The 36 blades of a blower wheel need tying together at their inlet end. Take the wheel's axis and the blades' front shoulders as datum, z toward the inlet.

Two lugs, 2 mm wide and 0.6 mm thick, stand on each blade's end and get upset in front of this part. Those of the first blade are centred at (77.2, -2.1), turned -47.5° from x, and at (70.3, 1.1), turned -2.5°; the pattern repeats every 10°.

Air comes in through a fixed mouth of 133 mm bore and 135 mm outside diameter, which ends at z = 4. Keep at least 2 mm clear of it and don't narrow its stream. The wheel goes in through a 162 mm opening.

At 2,880 rpm each blade loads this part outward with 15 N. The air is prefiltered, and the wheel will be balanced; 20,000 a year.

A flat ring is enough, blanked from galvanised steel 0.7 mm thick. Bore, slots and outline come from one stroke and so run true to each other.

The bore of 136 mm is wider than the mouth, so no edge stands in the stream, and the sheet's face stays 3.3 mm behind the mouth's end. The 160 mm outside diameter passes the opening with 1 mm all round.

Thickness follows from the pull of the blades: 36 × 15 N / 2π = 86 N of hoop tension. At an inner slot 9.5 × 0.7 mm of steel remains, which gives 13 MPa, and the ring's own mass adds about 5 MPa. That is little for mild sheet.

Slots of 2.5 × 0.7 mm fit the lugs closely in thickness, so each pair fixes its blade's angle. About 1.1 mm of sheet is left between the inner slots and the bore.

The model, in build123d:

```python
"""End ring."""

from build123d import *

WHEEL_D, RING_BORE = 160, 136
WHEEL_T = 0.7
BLADES, BLADE_PCD, BLADE_LEAN = 36, 148, -25
BLADE_T = 0.6
BLADE_FLAT = 2
BLADE_R = 7
BLADE_BEND = 45
SLOT_L = 2.5
SLOT_W = 0.7
BLADE_MID = BLADE_R + BLADE_T / 2
LUG_PLACES = [Pos(side * BLADE_FLAT / 2, -BLADE_MID) * Rot(Z=-side * BLADE_BEND / 2) * Pos(0, BLADE_MID) for side in (1, -1)]
BLADE_PLACES = [Rot(Z=k * 360 / BLADES) * Pos(BLADE_PCD / 2, 0) * Rot(Z=BLADE_LEAN) for k in range(BLADES)]
SLOT_PLACES = [blade * lug for blade in BLADE_PLACES for lug in LUG_PLACES]
bore = RING_BORE

with BuildPart() as disc:
    with BuildSketch():
        Circle(WHEEL_D / 2)
        Circle(bore / 2, mode=Mode.SUBTRACT)
        with Locations(*SLOT_PLACES):
            SlotOverall(SLOT_L, SLOT_W, mode=Mode.SUBTRACT)
    extrude(amount=WHEEL_T)

result = disc.part
```
